If a robot's turret overruns, a pin hanging from it hits a block on the base and must use up the energy.

- Energy: 1,030 J at 148 mm from the turret's axis, from either side, within 30 mm of travel.
- The force may not exceed 50 kN, to spare the block and the castings.
- Boss: a 28 mm H7 bore, open at both ends, 47 mm high. Its underside is the datum. A 6.6 mm cross hole enters it from one side, 38 mm up.
- The block's top is 44 mm below the datum, and the deck it stands on 68 mm below.
- A motor hangs 160 mm above the datum. After a blow the pin is changed from above, with the robot standing.
- One is fitted to each of 300 robots a year, and spares are sold.

To take 1,030 J in under 30 mm the pin has to bend for good, at a mean force of about 1,030 / 0.024 = 43 kN. I turn it from 42CrMo4, which is strong and still tough enough to bend without snapping.

The free end is 25 mm thick and 59 mm long, so it overlaps the block by 15 mm and clears the deck by 9. The blow lands about 48 mm below the thin section's root. With a plastic modulus of 25³ / 6 = 2,600 mm³ and a yield near 750 MPa, it gives way at about 40 kN. As it leans, it bears on the block's top edge, 41 mm below the root, and the force rises to 2,600 × 750 / 41 = 48 kN. But the steel also hardens as it bends, toward its tensile strength. At this yield that is about 860 MPa, and 2,600 × 860 / 41 = 55 kN is over the limit; bar that is sold quenched and tempered is often stronger still. So the steel must be tempered softer, to a tensile strength of 700 to 780 MPa, with a yield of about 600 to 670. The hardest pin then ends at 2,600 × 780 / 41 = 49 kN. The softest goes from 33 to 44 kN, and stops the turret in about 1,030 / 38 = 27 mm. With only 1 kN to spare, the force curve is to be tested.

The shank is 28 mm, and a short cone leads down to the 25, so the bend forms outside the boss and the shank still slides out once the bent end is sawn off. A tapped M6 hole across the shank takes the screw that holds it. At 105 mm overall, a new pin passes between boss and motor, which are 113 mm apart.

The part in CadQuery (millimetres):

```python
"""Stop pin."""

import math
import cadquery as cq

PLAY = 0.03
STOP_PIN = (25, 59)
STOP_SHANK = (28, 46)
STOP_CROSS_Z = 38
STOP_PIN_EDGE = 1.5
STOP_PIN_HOLE = 6  # cross screw
CENTRE_DEPTH = 4  # the 60 degree centre in its tip

pin_r = STOP_PIN[0] / 2
shank_r = STOP_SHANK[0] / 2 - PLAY

# Profile (radius, height) of the turned pin
STOP_PIN_OUTSIDE = [
    (0, CENTRE_DEPTH - STOP_PIN[1]),
    (CENTRE_DEPTH * math.tan(math.radians(30)), -STOP_PIN[1]),
    (pin_r - STOP_PIN_EDGE, -STOP_PIN[1]),
    (pin_r, STOP_PIN_EDGE - STOP_PIN[1]),
    (pin_r, -3),
    (shank_r, 0),
    (shank_r, STOP_SHANK[1] - STOP_PIN_EDGE),
    (shank_r - STOP_PIN_EDGE, STOP_SHANK[1]),
    (0, STOP_SHANK[1]),
]

pin = cq.Workplane("XZ").polyline(STOP_PIN_OUTSIDE).close().revolve(360, (0, 0), (0, 1))

cross_hole = (
    cq.Workplane("XZ", origin=(0, 0, STOP_CROSS_Z))
    .circle(STOP_PIN_HOLE / 2)
    .extrude(STOP_SHANK[0], both=True)
)

result = pin.cut(cross_hole)
```
